- Short pipe that leads gas from one valve to the next in a column on a valve panel.
- Datum: the outlet face of the lower valve. The upper valve's inlet face is 24 mm above it, on the same axis.
- Each valve ends in a stainless compression union for 8 mm pipe, with a socket 8 mm deep.
- The upper valve is slid down onto the pipe, and any valve must come off again.
- Two M4 screws hold each valve's foot to the panel. A guard rail, screwed on last, crosses 1 mm in front of each row of pipes.
- No pressure in use, as the gas bottles are open to the air; the column's relief valve opens at 3 bar.
- Four columns with four pipes each: 16 a year.

Compression unions need a round, smooth, straight pipe and nothing else, so this stays a plain cut of 8 mm tube. It is 40 mm long: the 24 mm gap and the two 8 mm sockets.

The wall is free. At 3 bar, 1 mm gives 0.3 x 6/(2 x 1) = 0.9 MPa, so pressure doesn't decide it. The ferrules do: they bite into the pipe and squeeze it, and a 1 mm wall of stainless 304 stands up to that while leaving a 6 mm bore. The steel also matches the unions. The pipes are sawn, tumbled to take off the burrs that would score a ferrule's seat, and passivated. Nothing is soldered, so a valve can be changed with a spanner and a hexagon key. But each pipe fills both its sockets, so a valve between two pipes can't slide off by itself: the rails come off first, and then the valves above it, from the top down.

The model, in CadQuery:

```python
"""Manifold riser. Leads from one valve's outlet to the next one's inlet.

z = 0 is its lower end, 8 mm below the lower valve's outlet face.
"""

import cadquery as cq

VALVE_GRID = (66, 84, 4, 5)
VALVE_L = 60
UNION_DEPTH = 8
PIPE_D, PIPE_T, RISER_L = 8, 1, VALVE_GRID[1] - VALVE_L + 2 * UNION_DEPTH


def tube(diameter, wall, length):
    """Round tube along Z from 0."""
    return (
        cq.Workplane("XY")
        .circle(diameter / 2)
        .circle(diameter / 2 - wall)
        .extrude(length)
    )


result = tube(PIPE_D, PIPE_T, RISER_L)
```
